This is the fixed contact that a pair of switch blades closes onto, at 630 A. Positions are from the inner end of its terminal plate, and forwards from the plate's front face.

- The plate is 4 mm thick. The tongue stands square on it and is staked and soldered in.
- The blades arrive from the front. Closed, they are 38 mm wide, centred 40 mm forward, and reach 36 mm along the plate.
- Two springs press them together on lines 11 and 27 mm along, with 160 N in all.
- Closed, the blades' inner faces must be 4 mm apart. Open, they stand just over 3 mm apart, with shallow lead-ins on their edges.
- Current density through the root: at most 3.5 A/mm².
- Our dies cannot form a bevel on an edge.
- 30,000 a year.

The blades fix the thickness at 4 mm. The root then needs 630 / 3.5 / 4 = 45 mm of length, so the tenon is 46 mm long and as deep as the plate is thick. Hard ETP copper, blanked flat, gives both contact faces without machining. Only the burr must come off, because the blades lie across the edge at 2.5 mm.

The tongue reaches 51 mm forward, which gives the blades 30 mm of overlap, and it spans 2.5 to 35 mm at the front, so both spring lines press on solid copper. Its far edge slopes back to the longer root.

Blades just over 3 mm apart would scrape over the sharp corners of a square 4 mm edge. The front edge is therefore bevelled by 1 mm on each face at 10 degrees, which leaves a 2 mm nose that enters and spreads them. The die cannot form this, so it is ground after blanking.

Staking dents both faces at the root, clear of the blades. The tongue is tinned together with its plate.

The part in FreeCAD (millimetres):

```python
"""Contact tongue. x = 0 is the front face of the plate, and forwards is -x; y runs along the plate from its inner end."""

import math
import FreeCAD as App
import Part
from FreeCAD import Vector

PLATE_T = 4
TONGUE_T, TONGUE_FROM, TENON_FROM, TENON_TO = 4, 2.5, 9, 55
TENON_AT = (TENON_FROM + TENON_TO) / 2
STAKES = 3
STAKE_L = 10
STAKE_H = 0.8
STAKE_PITCH = 18
STAKE_BITE = 0.4  # how far the staked lugs sink into the tongue
TONGUE_H, BEVEL, BEVEL_ANGLE = 51, 1, 10
TENON = [(0, TONGUE_FROM, 0), (0, TENON_FROM, 0), (PLATE_T, TENON_FROM, 1), (PLATE_T, TENON_TO, 1)]
CONTACT_TONGUE = TENON + [(-10, TENON_TO, 2), (-TONGUE_H, 35, 2), (-TONGUE_H, TONGUE_FROM, 2)]


def profile(corners):
    """A face from (u, v, radius) corners."""
    points = [Vector(u, v, 0) for u, v, _ in corners]
    arcs, ends = [], []
    for i, (u, v, radius) in enumerate(corners):
        corner = points[i]
        if not radius:
            arcs.append(None)
            ends.append((corner, corner))
            continue
        back = (points[i - 1] - corner).normalize()
        ahead = (points[(i + 1) % len(points)] - corner).normalize()
        half = back.getAngle(ahead) / 2
        setback = radius / math.tan(half)
        start, end = corner + back * setback, corner + ahead * setback
        middle = corner + (back + ahead).normalize() * (radius / math.sin(half) - radius)
        arcs.append(Part.Arc(start, middle, end).toShape())
        ends.append((start, end))
    edges = []
    for i, arc in enumerate(arcs):
        edges.append(Part.LineSegment(ends[i - 1][1], ends[i][0]).toShape())
        if arc:
            edges.append(arc)
    return Part.Face(Part.Wire(edges))


def stake_tongue(blank):
    """The plate's lugs dent both faces of a tongue, and the metal piles up above them."""
    def boxes(above):
        return [
            Part.makeBox(
                STAKE_H, STAKE_L, 2 * STAKE_BITE,
                Vector(-above - STAKE_H / 2,
                       TENON_AT + (i - (STAKES - 1) / 2) * STAKE_PITCH - STAKE_L / 2,
                       z - STAKE_BITE))
            for z in (0, TONGUE_T) for i in range(STAKES)
        ]

    dented = blank.cut(boxes(0.5 * STAKE_H))
    return dented.fuse(boxes(1.5 * STAKE_H)).removeSplitter()


staked = True

run = BEVEL / math.tan(math.radians(BEVEL_ANGLE))
tongue = profile(CONTACT_TONGUE).extrude(Vector(0, 0, TONGUE_T))
for face, land in ((0, BEVEL), (TONGUE_T, TONGUE_T - BEVEL)):  # lead-in that spreads the blades
    wedge = Part.makePolygon([
        Vector(-TONGUE_H, -TENON_TO, face),
        Vector(run - TONGUE_H, -TENON_TO, face),
        Vector(-TONGUE_H, -TENON_TO, land),
        Vector(-TONGUE_H, -TENON_TO, face),
    ])
    tongue = tongue.cut(Part.Face(wedge).extrude(Vector(0, 2 * TENON_TO, 0)))

result = stake_tongue(tongue) if staked else tongue
Part.show(result)
```
